A toy robot's pelvis is split across its width, and this is the rear half, fitted last to lock both legs in place. Everything is measured from the middle of the hip axle, a 4 mm steel rod lying in the split. On each side a thigh's stub, up to 7.4 mm thick, enters and swings 12° either way; its collar and rear lug leave a space from 15.75 to 17.75 mm out for the pelvis's side wall. An upright rocker pivot, 2.8 mm thick, needs bearings at its ends, 14.3 and 3.5 mm below, and its 2 mm cross rod leaves through both sides 9 mm below, where it sweeps 1 mm to front and back. Two thin motor wires leave each side 6.4 mm above. The torso's floor, from 10.5 to 12.2 mm above, has a mouth 26.8 mm wide and 12.1 mm deep behind the split, and must hold the pelvis. The front half has two 4.8 mm screw posts, 4.5 mm either side and 6.2 mm up, which reach 1 mm past the split and take 2.3 x 8 mm tapping screws with 4.4 mm heads. A 20 N sideways push on a foot, 142 mm below, must do no harm. 200,000 a year.

Since every rod and stub that it meets lies in the split or crosses it, the whole half can be one straight-drawn moulding in ABS, with 1.7 mm walls.

The hip axle rests in two upright ribs, 1.4 mm thick and centred 9.3 mm either side. Their half-bores are 0.04 mm tight, so closing the pelvis clamps the rod. The foot push makes 20 x 142 = 2,840 N mm, or 153 N on each rib at 18.6 mm spacing. Shared with the front half over 1.4 x 4 mm, that is 27 MPa, high but brief. If the ribs took it all, they would also bend: 76.5 N on this half's rib, 15.3 mm from the back wall, makes up to 50 MPa in its 1.85 x 8.75 mm root, about where ABS yields. But they would have to give some 0.4 mm for that, and at 0.08 mm the stubs, with 0.15 mm of play round them, already meet the side walls' holes. These lie 33.5 mm apart and take the rest, at most 85 N each, or 7 MPa. But one stub presses upward, where the wires' slot leaves a strip of wall only 1.9 mm high at its narrowest. This half's 42.5 N, some 1 mm short of the slot's end, bends that 1.7 x 1.9 mm section at about 41 MPa, too close to yield. So in both halves the slot's lower edge must go up 0.6 mm: the strip is then 2.5 mm high and bears 25 MPa, and 1.4 mm is left for the 0.8 mm wires. A cross rib joins the axle's two ribs and bears the rocker's upper pivot; the floor bears the lower one.

At the split, the side walls fill the thighs' gaps with 0.15 mm to each side. Their 1.2° draft leans them inward, which leaves only 0.03 mm at the lugs' tips, 5.8 mm behind the split, but each leg still has 0.18 mm of end play. Behind the walls the lugs can't come out. Slots at the split let the rocker rod sweep and the wires pass.

On top, a 26.6 mm collar fits the torso's mouth, and lips overhanging 2.5 mm at each side hang the pelvis from its floor. The screw heads are sunk here, at the robot's back.

CAD program (FreeCAD, mm):

```python
"""Pelvis back. Heights (z) are from the ground, 142 mm below the hip axle; y = 0 is the split, +y the robot's back and +x its left."""

import math
import FreeCAD as App
import Part
from FreeCAD import Vector

LEFT = Vector(1, 0, 0)
RIGHT = Vector(-1, 0, 0)
BACK = Vector(0, 1, 0)
UP = Vector(0, 0, 1)
SIDES = (1, -1)


def pair(u, v):
    return [(u, v), (-u, v)]


def both_sides(half):
    """An outline that is symmetric about u = 0, from its one side."""
    return [*half, *((-u, v) for u, v in reversed(half) if u)]


def symmetric(rows):
    return [(level, *both_sides(points)) for level, *points in rows]


WALL = 1.7
DRAFT, PIN_DRAFT = 1.2, 0.8
RUN = 0.3
SLIP = 0.1
TIGHT = 0.04
OVERRUN = 1.5  # a shell's form runs on past its seam and is trimmed there
BODY_SCREW = dict(d=2.3, post=4.8, well=4.8, boss=7.2, seat=2.6)
SPIGOT = 1  # a post enters the boss of the other half by this much
ROD_D, ROD_CHAMFER = 2, 0.2  # shafts, rods and ISO 2338 pins
HIP = (0, 142)
ROCKER_Z = 133
HIP_SWING = 12
HIP_AXLE = (4, 66)
STUB_D = 7.2
HIP_WIRES = ((0, 148.4), 6, 2)  # the thigh's window for the motor's lead: middle, wide, high; the slot here shares its middle and height only
ROCKER_ROD = 67
ROCKER_ARM = ROCKER_ROD / 2 - ROD_CHAMFER
PELVIS_X, PELVIS_FLOOR, WAIST_Z = 17.6, 127.5, 152.5
PELVIS = symmetric([(PELVIS_FLOOR, (11.5, 7), (7.5, 11)), (132, (PELVIS_X, 13), (11.5, 17)), (140, (PELVIS_X, 14.5), (12.5, 18)),
                    (WAIST_Z - 0.1, (PELVIS_X, 14.5), (12.5, 18))])
PELVIS_SCREWS = pair(4.5, 148.2)
AXLE_SEAT = (8.6, 10, 145.3)  # ribs that clamp the hip axle: x, x, top
COLLAR_X, COLLAR_Y, COLLAR_LIP, COLLAR_TOP = 13.3, 12, 15.8, 156
ROCKER_PIVOT = 2.8
ROCKER_RIB = (137, 138.5)


def spot(pull, u, v, h):
    x, y, z = pull
    return Vector(x * h, u, v) if x else Vector(u, y * h, v) if y else Vector(u, v, z * h)


def slope(angle):
    return math.tan(math.radians(angle))


def rect(u0, u1, v0, v1):
    return [(u0, v0), (u1, v0), (u1, v1), (u0, v1)]


def grown(outline, by):
    """The outline with each side moved out."""
    points = [Vector(u, v, 0) for u, v in outline]
    way = math.copysign(1, sum(a.cross(b).z for a, b in zip(points, points[1:] + points[:1])))
    out = [(b - a).normalize().cross(Vector(0, 0, way)) for a, b in zip(points, points[1:] + points[:1])]
    moved = [p + (m + n) * (by / (1 + m.dot(n))) for p, m, n in zip(points, out[-1:] + out, out)]
    return [(p.x, p.y) for p in moved]


def polygon(points):
    return Part.makePolygon(points + points[:1])


def ring(points, corners):
    """A closed outline through the points, each corner rounded over the given length."""
    count = len(points)

    def toward(k, other):
        way = points[other % count] - points[k]
        return points[k] + way * min(corners[k] / way.Length, 0.4)

    edges = []
    for k in range(count):
        if corners[k]:
            curve = Part.BezierCurve()
            curve.setPoles([toward(k, k - 1), points[k], toward(k, k + 1)])
            edges.append(curve.toShape())
        edges.append(Part.LineSegment(toward(k, k + 1), toward((k + 1) % count, k)).toShape())
    return Part.Wire(edges)


def prism(outline, h0, h1, draft=DRAFT, true_at=None):
    """An outline extruded from h0 to h1 and narrowing that way; it has its own size at h0, or at true_at."""
    lean = slope(draft) * math.copysign(1, h1 - h0)
    start = h0 if true_at is None else true_at
    rings = [polygon([spot(BACK, u, v, h) for u, v in grown(outline, (start - h) * lean)]) for h in (h0, h1)]
    return Part.makeLoft(rings, True, True)


def turned(pull, at, profile):
    """A solid of revolution about the pull, from (radius, h)."""
    # the surface's seam line lies at 4 rad, on the far side of the split
    section = Part.Face(polygon([spot(pull, at[0] + r * math.cos(4), at[1] + r * math.sin(4), h) for r, h in profile]))
    return section.revolve(spot(pull, *at, 0), pull, 360)


def peg(pull, at, d, h0, h1, draft=0):
    """A round of diameter d at h0 that widens toward h1."""
    return turned(pull, at, [(0, h0), (d / 2, h0), (d / 2 + abs(h1 - h0) * slope(draft), h1), (0, h1)])


def behind():
    """All that lies beyond the seam."""
    return Part.makeBox(600, 40, 600, Vector(-300, -40, -300))


def facing(points):
    return sum((a.cross(b) for a, b in zip(points, points[1:] + points[:1])), Vector()).normalize()


def offset_net(net, inset):
    """A net of sections with every facet moved in by inset; the open side moves out."""
    last = len(net) - 1
    middles = [sum(row, Vector()) / len(row) for row in net]
    way = math.copysign(1, facing(net[0]).dot(middles[-1] - middles[0]))
    out = []
    for k, row in enumerate(net):
        end = facing(row) * (way if k else -way) if k in (0, last) else None
        out.append([])
        for i, p in enumerate(row):
            normals = [((row[(i + di) % len(row)] - p) * di).cross((net[k + dk][i] - p) * dk).normalize() * way for di in (1, -1)
                       for dk in (1, -1) if 0 <= k + dk <= last]
            a, b, c = Vector(0.004, 0, 0), Vector(0, 0.004, 0), Vector(0, 0, 0.004)
            wanted = Vector()
            for n in normals + ([end] if end is not None else []):
                weight = 60 if abs(n.y) < 0.06 or n.y < -0.95 else 1
                a = a + n * (weight * n.x)
                b = b + n * (weight * n.y)
                c = c + n * (weight * n.z)
                wanted = wanted + n * (weight * inset * (0.3 if n.y < -0.95 else -1))
            move = (b.cross(c) * wanted.x + c.cross(a) * wanted.y + a.cross(b) * wanted.z) / a.dot(b.cross(c))
            if end is not None:
                move = move + end * (inset * (0.3 if end.y < -0.95 else -1) - move.dot(end))
            out[-1].append(p + move)
    return out


def half_net(rows, past=OVERRUN):
    """The sections of a half shell, drafted all round its seam. Rows stand along v."""
    seam = [(row[1][0], row[0]) for row in rows] + [(row[-1][0], row[0]) for row in reversed(rows)]
    inward = [(u - a, v - b) for (u, v), (a, b) in zip(grown(seam, -slope(DRAFT)), seam)]
    net = []
    for k, (level, first, *middle, final) in enumerate(rows):
        (u0, v0), (u1, v1) = inward[k], inward[-1 - k]
        shear = v0 if k in (0, len(rows) - 1) else 0
        points = [(first[0] + u0 * h, level + v0 * h, h) for h in (-past, first[1])] + [(u, level + shear * h, h) for u, h in middle]
        points += [(final[0] + u1 * h, level + v1 * h, h) for h in (final[1], -past)]
        net.append([spot(BACK, u, v, h) for u, v, h in points])
    return net


def hull(rows, inset=0, corner=1):
    """The form of a half shell, lofted along its seam."""
    net = half_net(rows)
    if inset:
        net = offset_net(net, inset)
    corners = [0, *[max(corner - 0.4 * inset, 0.4)] * (len(rows[0]) - 1), 0]
    return Part.makeLoft([ring(row, corners) for row in net], True, True)


def flat_sides(form):
    """The pelvis with true planes for its upright sides, so that their facets merge."""
    faces = []
    for face in form.Faces:
        if abs(face.CenterOfMass.x) > PELVIS_X - 0.4:
            face = Part.Face(polygon([v.Point for v in face.OuterWire.OrderedVertexes]))
        faces.append(face)
    return Part.Solid(Part.Shell(faces))


def bosses(places, screw):
    """Hollow bosses that a screw's head is sunk in."""
    return [peg(BACK, at, screw["boss"], 0, 35, PIN_DRAFT) for at in places]


def wells(places, screw):
    return [peg(BACK, at, screw["well"], screw["seat"], 35, PIN_DRAFT) for at in places]


def screw_holes(places, screw):
    """The well, the clearance hole and the socket for the other half's post."""
    return [*wells(places, screw), *(peg(BACK, at, screw["d"] + 0.2, 0, screw["seat"] + 1) for at in places),
            *(peg(BACK, at, screw["post"] + 2 * SLIP, -1, SPIGOT) for at in places)]


def pelvis_form(inset=0):
    """The block between the thighs, and the lipped collar by which the torso holds it."""
    form = hull(PELVIS, inset)
    if not inset:
        form = flat_sides(form)
    form = form.fuse(prism(rect(inset - COLLAR_X, COLLAR_X - inset, WAIST_Z - 4, COLLAR_TOP - 0.5 + 2 * inset),
                           -OVERRUN - 0.2 - inset / 2, COLLAR_Y - inset, true_at=0))
    if not inset:
        form = form.fuse(prism(rect(-COLLAR_LIP, COLLAR_LIP, WAIST_Z + WALL + 0.1, COLLAR_TOP), -OVERRUN, COLLAR_Y,
                               draft=PIN_DRAFT, true_at=0))
    return form.removeSplitter()


def pelvis_openings():
    """The ways for the hip stubs and the motors' leads, the axle's seats, the rocker's slots and its pivots."""
    sweep = (HIP[1] - ROCKER_Z) * slope(HIP_SWING) * PELVIS_X / ROCKER_ARM + ROD_D / 2 + 0.5
    (at, _, high), inside = HIP_WIRES, PELVIS_X - WALL - 0.5
    return [*(peg(way, HIP, STUB_D + RUN + 0.2, inside, 20) for way in (LEFT, RIGHT)), peg(LEFT, HIP, HIP_AXLE[0] - TIGHT, -inside, inside),
            *(prism(rect(side * inside, side * 20, at[1] - high / 2, at[1] + high / 2), -2, 2, true_at=2) for side in SIDES),
            prism(rect(-20, 20, ROCKER_Z - 1.4, ROCKER_Z + 1.4), -2, sweep),
            peg(UP, (0, 0), ROCKER_PIVOT + 0.15, PELVIS_FLOOR - 1, ROCKER_RIB[1] + 1)]


(low, high), (near, far, top) = ROCKER_RIB, AXLE_SEAT
cradle = both_sides([(far, low), (far, top), (near, top), (near, high)])  # bears the rocker's upper pivot and the hip axle

cavity = pelvis_form(WALL).fuse(behind()).removeSplitter()
for solid in [*bosses(PELVIS_SCREWS, BODY_SCREW), prism(cradle, 25, 0, draft=PIN_DRAFT, true_at=0)]:
    cavity = cavity.cut(solid)

shell = pelvis_form().cut(cavity.removeSplitter()).removeSplitter()
for solid in [*pelvis_openings(), *screw_holes(PELVIS_SCREWS, BODY_SCREW)]:
    shell = shell.cut(solid)

result = shell.removeSplitter()
Part.show(result)
```
